A rack panel 2.5 mm thick has a 25.4 mm square hole with 1.5 mm corners, and this part must show a status light there as an even square outline around an opaque logo plate, 22.4 mm square, 2.5 thick, with two 2 mm pegs 5 apart on its back. Measured from the hole's centre and the panel's back, LEDs shine forward from a board 6 mm behind, on the diagonals 9.2 mm out; a foam frame with an 18 x 24 opening presses from the board; and there is room 27 wide and 38 high. A thumb pushing on the logo must not reach the LEDs, nor may the part come out forwards; 30,000 are needed a year.

Even light from a few LEDs calls for a diffusing material, so this is polycarbonate with a diffusing filler, injection moulded and gated on the hidden flange.

The band is 25.0 mm square outside and 22.7 inside, flush with the panel, and shows as a line about 1.1 mm wide. Behind it a 26 x 32 mm flange keeps the ring from coming out. It overlaps the hole by only 0.3 mm at the sides, where room is short, but by 3.3 mm above and below.

The flange is 3.3 mm deep, hollowed to a 2 mm floor over the foam's 18 x 24 opening. In the hollow, four tapered wings stand over the LEDs and lead their light in near the corners. Four 2.2 mm posts end 0.3 mm short of the board, so a thumb's push goes into them and not into the LEDs. Two 2.3 mm holes take the plate's pegs with room for glue.

CAD program (CadQuery, mm):

```python
"""Light ring. The square band stands on z = 0; flange, wings and posts lie behind it."""

import cadquery as cq

PANEL_T = 2.5
RING = 25.4
RING_R = 1.5
SHORT = 6
WALL = 2
DRAFT = 0.5
PLAY = 0.2
LOGO, GLUE_GAP = 22.4, 0.15
FLANGE, FLANGE_R, FLANGE_T, MASK_T = (26, 32), 1.5, 3.3, 4
POCKET, POCKET_R = [size - 2 * MASK_T for size in FLANGE], 1
LED_RADIUS, LED_ANGLE, PEG_D, PEG_PITCH, POST_RADIUS, POST_GAP = 9.2, 45, 2, 5, 6.5, 0.3


def rounded(width, height, radius):
    return cq.Sketch().rect(width, height).vertices().fillet(radius)


front = cq.Workplane("XY")
floor = cq.Workplane("XY", origin=(0, 0, -WALL))

band = front.placeSketch(
    rounded(RING - 2 * PLAY, RING - 2 * PLAY, RING_R - PLAY)
).extrude(PANEL_T, taper=DRAFT)
opening = cq.Workplane("XY").placeSketch(
    rounded(LOGO + 2 * GLUE_GAP, LOGO + 2 * GLUE_GAP, 0.4)
).extrude(PANEL_T, taper=-DRAFT, combine=False)
ring = band.cut(opening)

# Flange, hollowed from behind
flange = cq.Workplane("XY").placeSketch(rounded(*FLANGE, FLANGE_R)).extrude(
    -FLANGE_T, taper=DRAFT, combine=False
)
pocket = floor.placeSketch(rounded(*POCKET, POCKET_R)).extrude(
    WALL - FLANGE_T, taper=-DRAFT, combine=False
)
ring = ring.union(flange).cut(pocket)

# Four tapered wings take the light in near the corners; the foam holds the ring forward, and four posts stop a push
wings = (
    floor.polarArray(LED_RADIUS, LED_ANGLE, 360, 4)
    .rect(2.6, 8)
    .extrude(WALL - FLANGE_T, taper=30, combine=False)
)
posts = (
    floor.polarArray(POST_RADIUS, 0, 360, 4)
    .circle(1.1)
    .extrude(WALL + POST_GAP - SHORT, taper=DRAFT, combine=False)
)
ring = ring.union(wings).union(posts)
ring = (
    ring.copyWorkplane(cq.Workplane("XY"))
    .rarray(PEG_PITCH, PEG_PITCH, 2, 1)
    .hole(PEG_D + 2 * GLUE_GAP)
)

result = ring
```
